A coupling hub has to sit on a motor shaft without play while the torque reverses. This piece goes between the two and clamps them together.

- Shaft: 24 k6, with a key 8 mm wide that stands 3 mm proud.
- Hub, with its motor-side face as datum z = 0, z away from the motor: taper bore 31 mm at z = 0, narrowing by 4° a side, 21 mm deep; outside 53 mm. A keyway 8 mm wide, cut to 15.3 mm from the axis, clears the key. A 7.5 mm cross hole at z = 26.5 takes a puller.
- Four M5 screws on a 43 mm circle come through the hub and reach z = -8.5. At 5 N m they pull about 5 kN each and draw the hub on.
- The shaft's shoulder is at z = -18.5, and a fixed seal housing begins just behind it.
- Peak torque 43 N m. The clamp must come off again for service.
- Oil mist; 3,000 a year.

Reversing torque would hammer a key that has any play, so friction must carry the load and the key is only a backup. A slit taper sleeve does this. Four screws pull 20 kN; with 4° a side and a friction of 0.12 the sleeve presses with 105 kN and grips 150 N m on the 24 mm shaft, 3.5 times the peak.

The sleeve is one piece with a 9 mm flange, which takes 7 mm of screw thread. The flange stays 1.5 mm from the hub, so the taper always seats first. At 4° a side the taper stays locked when the screws are out: a puller in the hub's cross hole frees it with about 5 kN, and a puller hung on screws in the flange's threads then draws the collar off. Both pullers press on the shaft's end; screws driven through the flange would run into the seal.

The keyway passes right through the thin sleeve, and a 1 mm saw cut over it opens the flange too, so the whole ring can close. The bore is 0.04 mm under the shaft: the collar springs on and stays put until the hub is fitted.

C45 is turned from bar, broached and slit, then zinc plated 5 µm thick against rust.

The model, in OpenSCAD:

```openscad
/* Clamp collar. Its slit taper sleeve is drawn into the hub and closes on the shaft; the key's bare ends make up the weight that the slit takes away.

z = 0 is the collar's motor-side face, 10.5 mm nearer the motor than the hub's face; z points away from the motor. */

$fn = 96;
eps = 0.01;

LEAD_IN = 0.5;
PRESS = 0.04;  // interference of a press fit
SHAFT_END_D = 24;
KEY = [8, 7, 40, 4];  // width, height, length, depth in the shaft
COLLAR_T = 9;
HUB_GAP = 1.5;
HUB_D = 53;
CONE_D = 31;
CONE_ANGLE = 4;
CONE_L = 21;
SLIT_W = 1;
HUB_PCD = 43;

function lean(depth, degrees) = depth * tan(degrees);

CONE_END_D = CONE_D - 2 * lean(CONE_L, CONE_ANGLE);
KEYWAY_W = KEY[0] + 0.04;
COLLAR_KEYWAY_R = CONE_D / 2 + 0.3;  // it passes right through the sleeve

bore = (SHAFT_END_D - PRESS) / 2;
r = HUB_D / 2 - 0.5;
e = LEAD_IN;
root = COLLAR_T + HUB_GAP;

module slot(reach, width) {
    translate([0, -width / 2, -eps])
        cube([reach, width, root + CONE_L + eps]);
}

difference() {
    rotate_extrude()
        polygon([
            [bore + e, 0],
            [r - e, 0],
            [r, e],
            [r, COLLAR_T - e],
            [r - e, COLLAR_T],
            [CONE_D / 2 + lean(HUB_GAP, CONE_ANGLE), COLLAR_T],
            [CONE_END_D / 2 + lean(2, CONE_ANGLE), root + CONE_L - 2],
            [CONE_END_D / 2 - e, root + CONE_L - 1],
            [bore, root + CONE_L - 1],
            [bore, e]
        ]);

    slot(COLLAR_KEYWAY_R, KEYWAY_W);
    slot(r + eps, SLIT_W);

    for (k = [0:3])
        rotate(45 + 90 * k)
            translate([HUB_PCD / 2, 0, -eps])
                cylinder(d = 5, h = COLLAR_T + 2 * eps);
}
```
